A robot's door panel has a guide roller near each lower corner, and this part joins the roller to the panel. There are two doors, so four per robot and 12,000 a year.

Datum: the roller's axis, where it meets the part's outer face. The panel offers two plastic bosses, 7.5 mm in diameter, for 3.5 mm screws driven from behind. Their ends lie 54 mm ahead of the axis and 14 mm inboard of the outer face, 8 mm above and 8 mm below the axis.

The roller turns on a 6 mm shoulder screw with an M4 thread. It is put in from outside once the door hangs in place, and nobody can then hold a nut behind it. A fixed guard stands 2 mm outboard of the outer face. When someone leans on the door, the roller's guide pushes it forward with 90 N, 8.4 mm outboard of the face.

At 12,000 a year I want one bracket for every lower corner. It is an angle of 2 mm DC01, cut by laser and bent once. Its shape is the same above and below the axis, so turning it over makes it fit the other side.

The web tapers from 26 mm at the bend to 17.7 mm at the pin and has a 4.2 mm hole. A weld nut on its inner face takes the shoulder screw, so only one tool is needed, from outside. The foot turns inboard to 20 mm from the outer face and has two 3.9 mm holes, 16 mm apart.

The roller's force acts outboard of the bosses, so the foot bends most at the bosses' near edge, 18.6 mm from the force: 90 × 18.6 / (26 × 2² / 6) = 97 MPa. DC01 yields from 140 MPa upward. The part is tumbled, then zinc-plated once the nut is welded on.

The part in CadQuery (millimetres):

```python
"""Roller bracket."""

import math
import cadquery as cq

SIDES = (1, -1)
SHEET = 2
BEND_R = 2
CLEAR = {3: 3.4, 3.5: 3.9, 4: 4.5, 6: 6.6, 8: 9}
ROLLER_REACH = 54
BRACKET_X = 158
DOOR_BOSS_X = 144
DOOR_BOSS_PITCH = 16


def flange(x, y, width, reach, thick=SHEET, radius=BEND_R):
    """A bend and its leaf. x, y: the bend's beginning, on its inside; reach: to the leaf's end, from the inside face."""
    cx = x - radius
    outer = radius + thick
    mid = math.sqrt(0.5)
    return (
        cq.Workplane("XY")
        .moveTo(x, y)
        .threePointArc((cx + radius * mid, y - radius * mid), (cx, y - radius))
        .lineTo(x - reach, y - radius)
        .lineTo(x - reach, y - outer)
        .lineTo(cx, y - outer)
        .threePointArc((cx + outer * mid, y - outer * mid), (x + thick, y))
        .close()
        .extrude(width / 2, both=True)
    )


reach = ROLLER_REACH
knee = SHEET + BEND_R - reach

bracket = (
    cq.Workplane("YZ")
    .polyline([(knee, -13), (knee + 6, -13), (9, -8), (9, 8), (knee + 6, 13), (knee, 13)])
    .close()
    .moveTo(0, 0)
    .circle(4.2 / 2)
    .extrude(-SHEET)
    .edges("|X and >Y")
    .fillet(6)
    .union(flange(-SHEET, knee, 26, 18))
)

screw_holes = (
    cq.Workplane("XZ", origin=(0, SHEET - reach, 0))
    .pushPoints([(DOOR_BOSS_X - BRACKET_X, s * DOOR_BOSS_PITCH / 2) for s in SIDES])
    .circle(CLEAR[3.5] / 2)
    .extrude(SHEET)
)

result = bracket.cut(screw_holes)
```
